Needed: the rear shell of a servo motor, holding brake, rear bearing, encoder and connector. z runs backward from its joint with the front shell; x points to the connector; mm.
- Front shell: bore 75, 5.5 deep; O-ring 72.5 × 1.5; four M4 at (±25, ±36).
- Brake: 65.8 across, back face at z 45.5, three M4 on radius 28.7 at 60, 180, 300°.
- Bearing 32 × 10 from z 46, floating, with a 2 high spring washer behind.
- Lead sockets passing rearward: 13 × 5.3 at 120°, radius 28.4; 7.2 × 5.3 with its latch at 240°, same radius.
- Encoder: three M3 on radius 25 at 90, 210, 330°, face at z 61.
- Earth screw M4: radius 27, 270°, z 57.
- Cover: joint at z 70, spigot 71 × 4.5, four M4 at (±35, ±25.5).
- Connector: 21.6 square at x 41.7, z 58.6; port 12, four M2 at ±9.
- Loads: 140 N radial and 89 N axial at the bearing, 4.9 N m from the brake. IP65.

So many bosses, pads and openings in one shell call for die-cast A380, machined only where something fits, seals or is screwed on.

A single 3.5 mm wall, z 45.5 to 49, separates brake and encoder. The brake bolts to its front, and the bearing's hub rises from its back. Brake pilot, bearing seat and spigot all open toward the front, so they can be turned in one clamping and share an axis. The 32 bore runs on to z 58, where a 22 throat gives the washer its seat.

The two windows leave 0.3 round the sockets at the wall's back and flare by 8° toward the brake, so that the sockets find their way while the shell is lowered blind.

The connector gets a raised pad, milled flat for its seal. The earth screw has a spot-faced boss, for bare metal under the lug. Tapered slots hollow the thick corners beside the screws.

The model, in FreeCAD:

```python
"""Rear housing; z = 0 is its joint with the front shell. Sizes named _Z are stations behind the motor's flange face, 60 in front of that joint."""

import FreeCAD as App
import Part
from FreeCAD import Vector
from math import cos, radians, sin, tan

HALF = 40                       # half the square
SEAM_Z = 60                     # front housing to rear housing
COVER_Z = 130                   # rear housing to cover
EDGE_R, END_R = 0.7, 0.5        # on the long edges of the castings, and on those across
SEAM_W, SEAM_DEPTH = 0.6, 0.3   # the fine rebate at each joint
DIE_STEP = 0.15                 # where the parts of a die meet
STOCK = 0.5                     # on cast faces that are machined
DRAFT_IN = 1.5
LUG = [(26.5, HALF), (28.4, 38.5), (29, 29)]
CHANNEL = [(32, 25.7), (38.5, 25.2), (HALF, 22.3)]
RIDGE = [(16, HALF), (20, 38.5), (20.4, 34.4), (26.5, 30.3)]
LEDGE = [(28.9, 30.3), LUG[-1]]
CORNER = [(36.2, 30.3), (HALF, 27)]
REGISTER_D, REGISTER_L = 75, 5
HOUSING_SCREW = (25, 36)
REAR_SEAM_CORES = [((35.8, 20.4), (35.6, 21), 5.4, 31)]
REAR_END_CORES = [((35.6, 18), (35.5, 18.5), 6, 33), ((15.6, 36), (16.4, 35.8), 4.8, 25), ((28.6, 26), (29.3, 25), 3.2, 13)]
LUG_L = 7.5
RAMP_Z, RAMP_ANGLE = 110.2, 30  # where the corner channel ends
SCAR_Z, SCAR_W, SCAR_X, SCAR_DEPTH = 61.5, 1.4, (9.5, 21), 0.2
SCAR_RIBS, SCAR_RIB_W = (10.7, 13, 14.2, 19), 0.3
LINE_END_Z = 125.6              # the fine line along the middle ends at the step across the corner bosses
COVER_SCREW = (35, 25.5)
CONNECTOR_Z = 118.6
SEAT_X, SEAT_Z, SEAT_W = 41.7, (107.5, 129.4), 42    # the connector's pad
PORT_D, PORT_L = 12, 9
ROOM_R = 35
WALL_Z = (105.5, 109)           # the bearing wall
PILOT_L = 2.5                   # for the brake
REAR_HUB_R, REAR_HUB_Z = 20, 120
REAR_THROAT_D = 22
BOSS_R = 4.2
WINDOW_PLAY, WINDOW_FLARE = 0.3, 8  # round the two sockets in the bearing wall; degrees
EARTH_R, EARTH_ANGLE, EARTH_Z, SPOT_FACE_D = 27, 270, 117, 10
COVER_REGISTER_D, COVER_REGISTER_L = 71, 4.5
GROOVE_W = 2
GROOVE_DEPTH = 1.15
GROOVE_LAND = 1.4
PLAY = 0.04                     # off each spigot's diameter
LEAD_IN = 0.5
SWING = 54                      # clears the corners of the body
REAR_BEARING, REAR_BEARING_Z = (12, 32, 10), 106        # 6201-2Z C3
WAVE_H = 2
PHASE_ANGLE, BRAKE_ANGLE = 120, 240
LEAD_X = 29
LEAD_PITCH = 3
SOCKET_T = 4
SOCKET_RIM = 2.1
DUCT_W = 13
DUCT_WALL = 1.3
BRAKE_D = 66
BRAKE_R = 28.7                  # springs and screws
POSTS, POST_ANGLE = 3, 60
ENCODER_Z = 121
ENCODER_R, ENCODER_ANGLE = 25, 90       # its three screws
FOOT_W = 21.6
FOOT_SCREW = 9
CLEAR = {2: 2.2, 3: 3.4, 4: 4.5}
THREAD_PITCH = {2: 0.4, 3: 0.5, 4: 0.7, 6: 1}
COVER_TAP = (11.5, 13.5)
ENCODER_TAP = (7, 8.5)
EARTH_TAP = (8, 9.5)
FOOT_TAP = (5, 5.8)
LEAD_HOLE = (1.25, 1.55, 10)    # cored ahead of an M4 tap drill: radius at floor and mouth, depth
AXIS = (Vector(0, 0, 0), Vector(0, 0, 1))


def polar(r, angle):
    return r * cos(radians(angle)), r * sin(radians(angle))


def circle_of(r, count, start):
    return [polar(r, start + k * 360 / count) for k in range(count)]


def corners(x, y):
    return [(x, y), (-x, y), (-x, -y), (x, -y)]


def lean(depth, angle):
    return depth * tan(radians(angle))


def rounded(points, rounds):
    """A closed wire through the points; rounds: {index of a point: radius}."""
    turns = []
    for index, point in enumerate(points):
        radius = rounds.get(index, 0)
        if radius:
            back = (points[index - 1] - point).normalize()
            ahead = (points[(index + 1) % len(points)] - point).normalize()
            half = back.getAngle(ahead) / 2
            reach = radius / tan(half)
            middle = (back + ahead).normalize()
            turns.append((point + back * reach, point + middle * (radius / sin(half) - radius), point + ahead * reach))
        else:
            turns.append((point,))
    edges = []
    for turn, following in zip(turns, turns[1:] + turns[:1]):
        if len(turn) == 3:
            edges.append(Part.Arc(*turn).toShape())
        edges.append(Part.makeLine(turn[-1], following[0]))
    return Part.Wire(edges)


def outline(quarter, inset=0, z=0):
    """A section of the body with rounded edges, from a quarter of it."""
    half = quarter + [(x, -y) for x, y in reversed(quarter)]
    points = [Vector(x, y, z) for x, y in half + [(-x, y) for x, y in reversed(half)]]
    if inset:
        inward = [(b - a).normalize().cross(Vector(0, 0, 1)) for a, b in zip(points, points[1:] + points[:1])]
        points = [p + (m + n) * (inset / (1 + m.dot(n))) for p, m, n in zip(points, inward[-1:] + inward[:-1], inward)]
    return Part.Face(rounded(points, dict.fromkeys(range(len(points)), EDGE_R)))


def profile(points, rounds=None):
    """A half section (radius, z) to revolve; rounds: {index of a point: radius}."""
    return Part.Face(rounded([Vector(r, 0, z) for r, z in points], rounds or {}))


def ring(inner, outer, z0, z1):
    """The half section of a ring between two diameters."""
    return profile([(inner / 2, z0), (outer / 2, z0), (outer / 2, z1), (inner / 2, z1)])


def block(x, y, radius, height, taper):
    """A tapered block that stands centred on z = 0, with its upright edges rounded."""
    ends = []
    for z, grow in ((0, 0), (height, -lean(abs(height), taper))):
        points = [Vector(px, py, z) for px, py in corners(x / 2 + grow, y / 2 + grow)]
        ends.append(rounded(points, dict.fromkeys(range(4), radius + grow) if radius else {}))
    return Part.makeLoft(ends, True, True)


def tapered_slot(start, end, width, run, taper):
    """A slot round two centres, which narrows along the vector run."""
    ends = []
    for shift, r in ((Vector(0, 0, 0), width / 2), (run, width / 2 - lean(run.Length, taper))):
        a, b = start + shift, end + shift
        tip = (b - a).normalize() * r
        side = tip.cross(run) * (1 / run.Length)
        ends.append(Part.Wire([
            Part.makeLine(a + side, b + side),
            Part.Arc(b + side, b + tip, b - side).toShape(),
            Part.makeLine(b - side, a - side),
            Part.Arc(a - side, a - tip, a + side).toShape(),
        ]))
    return Part.makeLoft(ends, True, True)


def tapped(d, depths):
    """A blind tapped hole from z = 0 downward, with the drill's run-on and point."""
    thread, drilled = depths
    core = (d - THREAD_PITCH[d]) / 2
    return profile([(0, 0), (d / 2, 0), (d / 2, -thread), (core, -thread), (core, -drilled), (0, -drilled - lean(core, 20))]).revolve(*AXIS, 360)


def cores(slots, z, way):
    """Tapered slots, in all four quarters, that run from the face at z along way (1 or -1)."""
    steel = []
    for a, b, width, depth in slots:
        for sx, sy in corners(1, 1):
            start, end = Vector(sx * a[0], sy * a[1], z), Vector(sx * b[0], sy * b[1], z)
            steel.append(tapered_slot(start, end, width, Vector(0, 0, way * depth), 0.8 if depth > 20 else 2))
    return steel


def ramp_edges(part):
    """The edges of the sloping faces, but for those on the front end."""
    front = part.BoundBox.ZMin + 0.1
    return [edge for face in part.Faces if 0.1 < abs(face.normalAt(0, 0).z) < 0.95 for edge in face.Edges if edge.CenterOfMass.z > front]


def spigot_contour(d, length):
    """(radius, z) of a sealing spigot that stands on z = 0 and points to -z, from its end to the joint face."""
    r = (d - PLAY) / 2
    return [(r - 4.5, -length), (r - LEAD_IN, -length), (r, -length + LEAD_IN), (r, 0), (SWING, 0)]


def spigot_groove(d, length):
    """The O-ring's groove in such a spigot: floor diameter, and z of its two flanks."""
    return d - PLAY - 2 * GROOVE_DEPTH, GROOVE_LAND - length, GROOVE_LAND + GROOVE_W - length


def beyond(contour, z):
    """The half section of all that lies between a turned contour and the plane at z."""
    return profile([*contour, (contour[-1][0], z), (contour[0][0], z)])


REAR_BEARING_END = REAR_BEARING_Z + REAR_BEARING[2]
BRAKE_HOLES = circle_of(BRAKE_R, POSTS, POST_ANGLE)
ENCODER_HOLES = circle_of(ENCODER_R, 3, ENCODER_ANGLE)
EARTH_HOLE = polar(EARTH_R, EARTH_ANGLE)


def bored(contour):
    """The half section of all that lies inside a bored contour, up to 1 beyond its mouth."""
    (r, z), inward = contour[0], contour[-1][1] - contour[0][1]
    mouth = z - inward / abs(inward)
    return profile([(r, mouth), *contour, (0, contour[-1][1]), (0, mouth)])


def rear(z):
    """A station in the rear housing, whose z = 0 is its joint face."""
    return z - SEAM_Z


def socket_width(poles):
    return (poles - 1) * LEAD_PITCH + 2 * SOCKET_RIM


def rear_casting():
    """The rear housing as it leaves the die."""
    end, top = rear(COVER_Z) - SEAM_W, rear(COVER_Z) + STOCK
    nose, front, back = -REGISTER_L - STOCK, rear(WALL_Z[0]) - STOCK, rear(WALL_Z[1])
    hub_top = rear(REAR_HUB_Z)

    bosses = outline(RIDGE + CORNER, z=rear(RAMP_Z) - 5).extrude(Vector(0, 0, end - rear(RAMP_Z) + 5))
    slope = lean(cos(radians(45)), RAMP_ANGLE)
    for sx, sy in corners(1, 1):
        below = Part.makeBox(200, 200, 100, Vector(-100, -100, -100))
        below.Placement = App.Placement(Vector(sx * CHANNEL[0][0], sy * CHANNEL[0][1], rear(RAMP_Z)),
                                        App.Rotation(Vector(0, 0, 1), Vector(-sx * slope, -sy * slope, 1)))
        bosses = bosses.cut(below)
    bosses = bosses.makeFillet(END_R, ramp_edges(bosses))
    for x, y in corners(RIDGE[-1][0] + HALF / 2, CORNER[0][1] + 0.5 - DIE_STEP):
        bosses = bosses.cut(Part.makeBox(HALF, 1, end, Vector(x - HALF / 2, y - 0.5, rear(LINE_END_Z))))

    lugs = outline(LUG + CHANNEL, z=-STOCK).extrude(Vector(0, 0, LUG_L + STOCK))
    lugs = lugs.makeFillet(END_R, [edge for edge in lugs.Edges if edge.CenterOfMass.z > LUG_L - 0.01])

    ledge, bore = front - PILOT_L, REAR_BEARING[1] / 2 - 0.3
    seat_end = rear(REAR_BEARING_END) + WAVE_H - STOCK
    brake_room = profile([(0, nose), (ROOM_R, nose), (ROOM_R - lean(ledge - nose, DRAFT_IN), ledge), (BRAKE_D / 2 - 0.3, ledge), (BRAKE_D / 2 - 0.6, front), (bore, front),
                          (bore - 0.5, seat_end), (REAR_THROAT_D / 2 - 0.3, seat_end), (REAR_THROAT_D / 2 - STOCK, hub_top), (0, hub_top)],
                         {2: 0.3, 4: 0.8, 6: 0.8}).revolve(*AXIS, 360)
    # flared windows, which lead the two sockets through the wall
    windows = []
    for angle, width in ((PHASE_ANGLE, DUCT_W), (BRAKE_ANGLE, socket_width(2))):
        window = block(SOCKET_T + DUCT_WALL + 2 * WINDOW_PLAY, width + 2 * WINDOW_PLAY, 0.8, ledge - back, -WINDOW_FLARE)
        windows.append(window.translated(Vector(LEAD_X - DUCT_WALL / 2, 0, back)).rotated(*AXIS, angle))
    brake_room = brake_room.multiFuse(windows).removeSplitter()

    encoder_room = profile([(0, top), (ROOM_R + 0.2, top), (ROOM_R + 0.2 - lean(top - back, 2), back), (REAR_HUB_R + 0.6, back), (REAR_HUB_R, hub_top), (0, hub_top)],
                           {2: 1, 3: 1, 4: 0.5}).revolve(*AXIS, 360)
    for holes, height in ((ENCODER_HOLES, rear(ENCODER_Z) + STOCK), ([EARTH_HOLE], rear(EARTH_Z) + STOCK)):
        for x, y in holes:
            encoder_room = encoder_room.cut(Part.makeCone(BOSS_R + lean(height - back, 2.5), BOSS_R, height - back + 1, Vector(x, y, back - 1)))
    for k in range(3):
        web = block(2 * BOSS_R, 2 * BOSS_R - 1.5, 0, back - hub_top, -2.5)
        encoder_room = encoder_room.cut(web.translated(Vector(ENCODER_R - BOSS_R, 0, hub_top - 1)).rotated(*AXIS, ENCODER_ANGLE + k * 120))

    body = outline(RIDGE + LEDGE + CHANNEL).extrude(Vector(0, 0, rear(RAMP_Z) + 10))
    rim = outline(RIDGE + CORNER, SEAM_DEPTH, end).extrude(Vector(0, 0, top - end))
    spigot = profile([(0, 0), (REGISTER_D / 2 + 0.6, 0), (REGISTER_D / 2 + 0.3, nose), (0, nose)]).revolve(*AXIS, 360)
    pad = block(SEAT_W, SEAT_Z[1] - SEAT_Z[0], 2, SEAT_X + STOCK - HALF + 0.5, 5)
    # x of the block along y, its y along z
    pad.Placement = App.Placement(Vector(HALF - 0.5, 0, rear(sum(SEAT_Z) / 2)), App.Rotation(Vector(1, 1, 1), 120))
    casting = body.multiFuse([lugs, bosses, rim, spigot, pad]).removeSplitter()

    # two shallow ribbed scars and the fine line along the middle
    for side in (1, -1):
        line = Part.makeBox(0.3, 0.3, LINE_END_Z - SCAR_Z - SCAR_W, Vector(-0.15, -0.15, rear(SCAR_Z) + SCAR_W))
        casting = casting.cut(line.rotated(*AXIS, 45).translated(Vector(0, side * (HALF + 0.1), 0)))
        for way in (1, -1):
            start, stop = [Vector(way * x, side * HALF, rear(SCAR_Z)) for x in (SCAR_X[0] + SCAR_W / 2, SCAR_X[1] - SCAR_W / 2)]
            scar = tapered_slot(start, stop, SCAR_W, Vector(0, -side * SCAR_DEPTH, 0), 50)
            for x in SCAR_RIBS:
                scar = scar.cut(Part.makeBox(SCAR_RIB_W, 4 * SCAR_DEPTH, 2 * SCAR_W,
                                             Vector(way * x - SCAR_RIB_W / 2, side * HALF - 2 * SCAR_DEPTH, rear(SCAR_Z) - SCAR_W)))
            casting = casting.cut(scar)

    casting = casting.cut(brake_room)
    casting = casting.cut(encoder_room)
    for core in cores(REAR_SEAM_CORES, -STOCK, 1) + cores(REAR_END_CORES, top, -1):
        casting = casting.cut(core)
    for x, y in corners(*COVER_SCREW):
        casting = casting.cut(Part.makeCone(*LEAD_HOLE, Vector(x, y, top - LEAD_HOLE[2])))
    return casting


def rear_contours():
    """The turned faces, (radius, z), each as the tool follows it."""
    pilot, bearing, throat, register = BRAKE_D / 2, REAR_BEARING[1] / 2, REAR_THROAT_D / 2, COVER_REGISTER_D / 2
    wall, seat_end, top, hub_top = rear(WALL_Z[0]), rear(REAR_BEARING_END) + WAVE_H, rear(COVER_Z), rear(REAR_HUB_Z)
    ledge, step = wall - STOCK - PILOT_L, top - COVER_REGISTER_L - STOCK
    return {
        "joint": [(ROOM_R - 1, top), (SWING, top)],
        "spigot": spigot_contour(REGISTER_D, REGISTER_L),
        "bearing": [(pilot + 0.5, ledge - 0.1), (pilot, ledge + 0.4), (pilot, wall), (bearing + LEAD_IN, wall), (bearing, wall + LEAD_IN), (bearing, seat_end),
                    (throat, seat_end), (throat, hub_top + 1), (throat - 1.5, hub_top + 1)],
        "register": [(register + LEAD_IN, top), (register, top - LEAD_IN), (register, step), (register - 1.5, step)],
        "encoder": [(ENCODER_R + 5.5, rear(ENCODER_Z)), (ENCODER_R - 5.5, rear(ENCODER_Z))],
    }


turned, wall, top = rear_contours(), rear(WALL_Z[0]), rear(COVER_Z)
groove, *flanks = spigot_groove(REGISTER_D, REGISTER_L)
housing = rear_casting()
housing = housing.cut(beyond(turned["spigot"], -REGISTER_L - 1).revolve(*AXIS, 360))
housing = housing.cut(ring(groove, REGISTER_D, *flanks).revolve(*AXIS, 360))
for face in ("joint", "encoder"):
    housing = housing.cut(beyond(turned[face], top + 1).revolve(*AXIS, 360))
for seat in ("bearing", "register"):
    housing = housing.cut(bored(turned[seat]).revolve(*AXIS, 360))
for x, y in corners(*HOUSING_SCREW):
    housing = housing.cut(Part.makeCylinder(CLEAR[4] / 2, LUG_L, Vector(x, y, 0)))
for x, y in BRAKE_HOLES:
    housing = housing.cut(Part.makeCylinder(CLEAR[4] / 2, WALL_Z[1] - WALL_Z[0], Vector(x, y, wall)))
for x, y in corners(*COVER_SCREW):
    housing = housing.cut(tapped(4, COVER_TAP).translated(Vector(x, y, top)))
for x, y in ENCODER_HOLES:
    housing = housing.cut(tapped(3, ENCODER_TAP).translated(Vector(x, y, rear(ENCODER_Z))))
earth = Vector(*EARTH_HOLE, rear(EARTH_Z))
housing = housing.cut(Part.makeCylinder(SPOT_FACE_D / 2, 1, earth))
housing = housing.cut(tapped(4, EARTH_TAP).translated(earth))
# the connector's seat, port and screw holes
seat_z = rear(CONNECTOR_Z)
housing = housing.cut(Part.makeBox(1, 2 * SEAT_W, 2 * FOOT_W, Vector(SEAT_X, -SEAT_W, seat_z - FOOT_W)))
housing = housing.cut(Part.makeCylinder(PORT_D / 2, PORT_L, Vector(SEAT_X, 0, seat_z), Vector(-1, 0, 0)))
for y, z in corners(FOOT_SCREW, FOOT_SCREW):
    screw = tapped(2, FOOT_TAP).rotated(Vector(0, 0, 0), Vector(0, 1, 0), 90)
    housing = housing.cut(screw.translated(Vector(SEAT_X, y, seat_z + z)))

result = housing
Part.show(result)
```
